Design the cross member of a welded carriage that carries a heavy robot arm along a track. One is needed in front of the arm and one behind it, so 60 a year.

- Datum: the underside of the carriage's 50 mm top plate, a ring of 525 mm outer radius.
- Two side beams hang from that plate, with 690 mm between their inner faces. They reach 155 mm down.
- The member's middle plane lies 469.5 mm from the arm's upright axis. Two of the arm's foot screws stand above it, 115 mm to either side of the centre.
- Load: when the arm stretches along the track, these two places press down with 30 kN each, starts and stops included.
- Other parts of the carriage pass directly below the level of the beams' lower edges, so nothing may hang lower than they do.
- On one of the side beams a guide arm is screwed to the inner face, 3 mm from the member's outer face, the one away from the robot arm. Its edge in that corner has a 6 mm chamfer, to clear the weld.
- Behind the arm, a 30 mm thick rib for the rear deck fills the corner between the member's outer face and the other beam, over the full 155 mm.

The arm's foot presses on the top plate between the beams, so the member works as a beam across the carriage. With 30 kN at 115 mm from the centre and supports at 345 mm, the bending moment is 30 x 0.23 = 6.9 kNm.

I use the full depth that the side beams allow, 155 mm, since depth counts squared. At 25 mm thick the stress is 69 MPa, a moderate value for S235 under a load that comes and goes all day. The thickness also gives room for a good fillet on both sides. Only in the corner by the guide arm must the leg stay under 9 mm, so the upright fillets at the beams get 7 mm; two of them over 155 mm carry the 30 kN at 20 MPa. Where the deck's rib fills the outer corner, only the inner fillet can be laid; it carries the 30 kN alone at 39 MPa, which is still moderate.

It is a plain rectangle, 690 x 155 x 25, with no holes or cut-outs. It is plasma-cut from plate and welded to the top plate and to both beams. The same piece serves at front and rear, so there is only one to cut and stock.

CAD program (build123d, mm):

```python
"""Carriage web. Z = 0 is the top plate's upper face, 50 above the brief's datum; the arm's upright axis is Z."""

from build123d import *

CARRIAGE_PLATE = 50
CARRIAGE_DEPTH = 205
CARRIAGE_X = 400
CARRIAGE_WALL = 55
CARRIAGE_CROSS_Y = 482
CARRIAGE_WEB = 25
LOW = (Align.CENTER, Align.CENTER, Align.MIN)

with BuildPart() as part:
    with Locations((0, CARRIAGE_CROSS_Y - CARRIAGE_WEB / 2, -CARRIAGE_DEPTH)):
        Box(2 * (CARRIAGE_X - CARRIAGE_WALL), CARRIAGE_WEB, CARRIAGE_DEPTH - CARRIAGE_PLATE, align=LOW)

result = part.part
```
